Distances run forward from the lever pin, which crosses the axis of this hand-held tyre-valve connector; the part holds its lever, plunger, front cap and hose fitting. A 4 mm rivet gripping 15.6 mm carries a 6 mm wide lever that swings 90° from lying straight back to upright, when a flat 5 mm from the pin must meet a stop, and its cam moves an 8.5 mm spindle, sealed by an 8.5 × 1.5 O-ring, from 3.5 to 5.5 mm; ahead work an 11.4 mm cup and a 12 mm gasket, closed in by a cap of 15 mm bore and 18.4 mm outside that starts at 22 mm and has its inner face at 25 mm. A 2.5 × 10 pin must stop valves at 18.1 mm, the brass hose fitting enters square from below at 11 mm on a grooved root 6.6 mm across and 5.5 mm long, and the lever pin takes 154 N at 6 bar; 100,000 a year.

I mould the body in PA6-GF30 round the brass hose fitting. Side cores form the stepped bore, the lever's slot, and the air passage with the stop pin's hole.

- **Bore.** It opens forward in steps, so one core draws out: about 8.8 mm for the spindle, 10.9 mm for the O-ring, then up to 11.9 mm for cup and gasket. The 1.2 mm ring gap squeezes the cord 20%.
- **Slot.** Open at top and back, it narrows from 6.7 to 6.4 mm. Its front wall stops the upright lever, and its floor stops it lying back.
- **Pin holes.** The cheeks bear on about 36 mm², so 154 N gives about 4.3 MPa.
- **Stop pin.** Its hole runs up from the inlet boss, and the pin reaches 3.4 mm into the bore. The hole is 0.05 mm wider than the pin, which is glued in; the glue also seals the hole against the air in the bore.
- **Nose.** A 15.3 mm band, 1.4 mm long, is 0.3 mm tight in the cap and melts in ultrasonic welding. A groove behind it takes the flash.

CAD program (CadQuery, mm):

```python
"""Chuck body."""

from math import radians, tan
import cadquery as cq

CORE_DRAFT = 0.6
CORD_GAP = 1.2
STEM_L = 5.5
ROOT_D = 6.6
ROOT_GROOVE_D = 5.2
ROOT_GROOVE_W = 1
BARB_BORE = 2.6
CHUCK_D, CHUCK_FRONT_D, CHUCK_BACK_D, CHUCK_BACK = 19.4, 18.4, 11, -9
INLET_X, INLET_W, INLET_L, INLET_DROP = 11, 11, 15.5, 12.5
SEAM_X = 22
NOZZLE_X = 26.5
NOZZLE_WALL = 1.5
CHUCK_BORE, NOSE_D, GLAND_X, GLAND_L, SPINDLE_D = 11.9, 15, 6.1, 3.3, 8.5
WELD_D, WELD_L, TRAP_D, TRAP_L = 15.3, 1.4, 14.1, 0.6  # shear joint: a band on the nose melts in the cap's bore, and its flash fills the groove behind it
STOP_X, STOP_D, STOP_L, STOP_Z = 18.1, 2.5, 10, -2.5  # ISO 2338 pin that the mouth of a valve or adapter comes up against
SLOT_W, SLOT_FLOOR = 6.4, -4.5
CAM_OPEN = 3.5
CAM_BACK = 5
RIVET_HEAD = 6
RIVET_GRIP = 15.6
RIVET_HOLE = 4.2
NOSE_X = NOZZLE_X - NOZZLE_WALL


def root(length):
    """The root of a hose fitting, below z = 0: the plastic shrinks on to it and locks in its two grooves."""
    part = cq.Workplane("XY").circle(ROOT_D / 2).extrude(-length)
    for k in (1, 2):
        groove = (
            cq.Workplane("XY", origin=(0, 0, -k * length / 3 - ROOT_GROOVE_W / 2))
            .circle((ROOT_D + 1) / 2)
            .circle(ROOT_GROOVE_D / 2)
            .extrude(ROOT_GROOVE_W)
        )
        part = part.cut(groove)
    return part


def chuck_slot():
    """The lever's room, open at the top and the back."""
    top = CHUCK_D / 2 + 1
    return (
        cq.Workplane("YX", origin=(CAM_BACK + 0.15 - CHUCK_D, 0, top))
        .rect(SLOT_W + 0.3, 2 * CHUCK_D)
        .extrude(top - SLOT_FLOOR, taper=CORE_DRAFT)
    )


def chuck_bore():
    """Along x: guide of the plunger's spindle, O-ring gland with its lead-in, and the room for plunger and gasket."""
    gland = GLAND_X + GLAND_L
    back, room = CAM_OPEN - 0.5, gland + 0.6
    draft = tan(radians(CORE_DRAFT))
    spindle_r = (SPINDLE_D + 0.3) / 2
    gland_r = SPINDLE_D / 2 + CORD_GAP
    lead_r = (CHUCK_BORE - 0.35) / 2
    room_r = CHUCK_BORE / 2
    return (
        cq.Workplane("XY")
        .polyline([
            (back, 0),
            (back, spindle_r - (GLAND_X - back) * draft),
            (GLAND_X, spindle_r),
            (GLAND_X, gland_r - GLAND_L * draft),
            (gland, gland_r),
            (gland, lead_r - 0.6 * tan(radians(30))),
            (room, lead_r),
            (room, room_r - (NOSE_X - room) * draft),
            (NOSE_X, room_r),
            (NOSE_X, 0),
        ])
        .close()
        .revolve(360, (0, 0, 0), (1, 0, 0))
    )


def rivet_hole():
    """Along y, from the middle out: the drafted hole and the flared room for the rivet's head."""
    seat, end = RIVET_GRIP / 2, CHUCK_D
    hole_r, head_r = (RIVET_HOLE + 0.1) / 2, (RIVET_HEAD + 1) / 2
    return (
        cq.Workplane("XY")
        .polyline([
            (0, 0),
            (hole_r - seat * tan(radians(CORE_DRAFT)), 0),
            (hole_r, seat),
            (head_r, seat),
            (head_r + (end - seat) * tan(radians(20)), end),
            (0, end),
        ])
        .close()
        .revolve(360, (0, 0, 0), (0, 1, 0))
    )


trap, band = SEAM_X + TRAP_L, SEAM_X + TRAP_L + WELD_L
half = (
    cq.Sketch()
    .polygon([
        (CHUCK_BACK, 0),
        (SEAM_X, 0),
        (SEAM_X, CHUCK_FRONT_D / 2),
        (-2, CHUCK_D / 2),
        (CHUCK_BACK, CHUCK_BACK_D / 2),
        (CHUCK_BACK, 0),
    ])
    .vertices(">Y")
    .fillet(15)
    .reset()
    .vertices("<X and (not <Y)")
    .fillet(2)
    .reset()
)
body = cq.Workplane("XY").placeSketch(half).revolve(360, (0, 0, 0), (1, 0, 0))

nose_r = (NOSE_D - 0.1) / 2
nose = (
    cq.Workplane("XY")
    .polyline([
        (SEAM_X, 0),
        (SEAM_X, TRAP_D / 2),
        (trap, TRAP_D / 2),
        (trap, WELD_D / 2),
        (band, WELD_D / 2),
        (band + WELD_D / 2 - nose_r, nose_r),
        (NOSE_X, nose_r),
        (NOSE_X, 0),
    ])
    .close()
    .revolve(360, (0, 0, 0), (1, 0, 0))
)
inlet = (
    cq.Workplane("XY", origin=(INLET_X + (INLET_L - INLET_W) / 2, 0, 0))
    .slot2D(INLET_L, INLET_W)
    .extrude(-INLET_DROP)
)
body = body.union(nose).union(inlet)

stem = root(STEM_L).rotate((0, 0, 0), (1, 0, 0), 180).translate((INLET_X, 0, -INLET_DROP))
barb_bore = cq.Workplane("XY", origin=(INLET_X, 0, -INLET_DROP)).circle(BARB_BORE / 2).extrude(INLET_DROP)
stop = (
    cq.Workplane("XY", origin=(STOP_X - STOP_D / 2, 0, STOP_Z - STOP_L))
    .circle((STOP_D + 0.05) / 2)
    .extrude(STOP_L)
)
body = body.cut(stem).cut(barb_bore).cut(stop)
body = body.cut(chuck_bore()).cut(chuck_slot())

rivet = rivet_hole()
body = body.cut(rivet).cut(rivet.mirror("XZ"))

result = body
```
